A hand-folded arm on a small robot turns on a plastic lug, and a sliding bolt in the arm must lock it in two positions 90 degrees apart. This part gives the bolt something to lock into. From the pivot axis: the lug has a round boss 13.9 mm across, in a recess 28 mm wide that runs from 14 mm in front of the axis to a straight wall 10.5 mm behind it. A keeper plate leaves 3.2 mm of height. The bolt is 4 mm wide and 2.8 mm thick; its flanks taper by 5 degrees a side to a 3.56 mm nose, which stops 11 mm from the axis. It needs to withdraw with 2.5 mm of travel. A side push on the arm's wheel puts 2 N m on the lock. Road spray and grit get in. We build 20,000 a year.

At a radius of 12 mm, 2 N m is about 170 N on the bolt's flank. Roughly 2 mm of flank over 2.65 mm of height carries it, so the pressure is above 30 MPa. The lug's plastic would creep under that, so the notches are in steel.

The plate is 3 mm thick, which uses the height and covers nearly all of the bolt's thickness. It is 420 stainless, blanked soft, then hardened to 52 HRC, tumbled and blackened, so it stands both wear and spray.

Two notches, 2.5 mm deep, stand 90 degrees apart on a 13 mm radius. Their flanks follow the bolt's 5 degree taper with 0.05 mm a side. That angle is small enough for friction to hold, so a side load doesn't drive the bolt out. 3.5 mm of steel remain between notch and hole.

A 14 mm hole centres the plate on the boss. The straight rear edge, 23 mm long between its rounded corners, bears on the recess wall and passes the torque on, so the plate needs no screws.

CAD program (FreeCAD, mm):

```python
"""Notch plate. The bolt locks in one notch when open, and in the other when folded. The plate's straight edge bears on the lug."""

import math
import FreeCAD as App
import Part
from FreeCAD import Vector

LEFT, RIGHT = -1, 1
LUG_R = 13
LUG_BOSS, PLATE_T, PLATE_END, NOTCH = 14, 3, 10.5, 2.5  # steel notch plate round the lug's boss
BOLT_W = 4
BOLT_PLAY = 0.05
BOLT_TAPER = 5
CORNER_R = 1.5


def nose_half(y):
    """Half the width of the bolt's tapered nose."""
    return BOLT_W / 2 - (y + LUG_R + 0.5) * math.tan(math.radians(BOLT_TAPER))


floor, mouth = NOTCH - LUG_R, -LUG_R - 1
corners = [Vector(side * (nose_half(y) + BOLT_PLAY), y, 0) for side, y in ((LEFT, floor), (RIGHT, floor), (RIGHT, mouth), (LEFT, mouth))]
notch = Part.Face(Part.makePolygon(corners + corners[:1])).extrude(Vector(0, 0, PLATE_T))
floor_corners = [e for e in notch.Edges if abs(e.CenterOfMass.y - floor) < 1e-4 and abs(e.CenterOfMass.z - PLATE_T / 2) < 1e-4]
notch = notch.makeFillet(0.8, floor_corners)

# half round below, straight sides and rounded corners above
x, y = LUG_R - CORNER_R, PLATE_END - CORNER_R
d = CORNER_R * math.sqrt(0.5)
outline = Part.Wire([
    Part.Arc(Vector(-LUG_R, 0, 0), Vector(0, -LUG_R, 0), Vector(LUG_R, 0, 0)).toShape(),
    Part.LineSegment(Vector(LUG_R, 0, 0), Vector(LUG_R, y, 0)).toShape(),
    Part.Arc(Vector(LUG_R, y, 0), Vector(x + d, y + d, 0), Vector(x, PLATE_END, 0)).toShape(),
    Part.LineSegment(Vector(x, PLATE_END, 0), Vector(-x, PLATE_END, 0)).toShape(),
    Part.Arc(Vector(-x, PLATE_END, 0), Vector(-x - d, y + d, 0), Vector(-LUG_R, y, 0)).toShape(),
    Part.LineSegment(Vector(-LUG_R, y, 0), Vector(-LUG_R, 0, 0)).toShape(),
])
plate = Part.Face(outline).extrude(Vector(0, 0, PLATE_T))
for angle in (0, 90):
    plate = plate.cut(notch.rotated(Vector(0, 0, 0), Vector(0, 0, 1), angle))
plate = plate.cut(Part.makeCylinder(LUG_BOSS / 2, PLATE_T))

result = plate
Part.show(result)
```
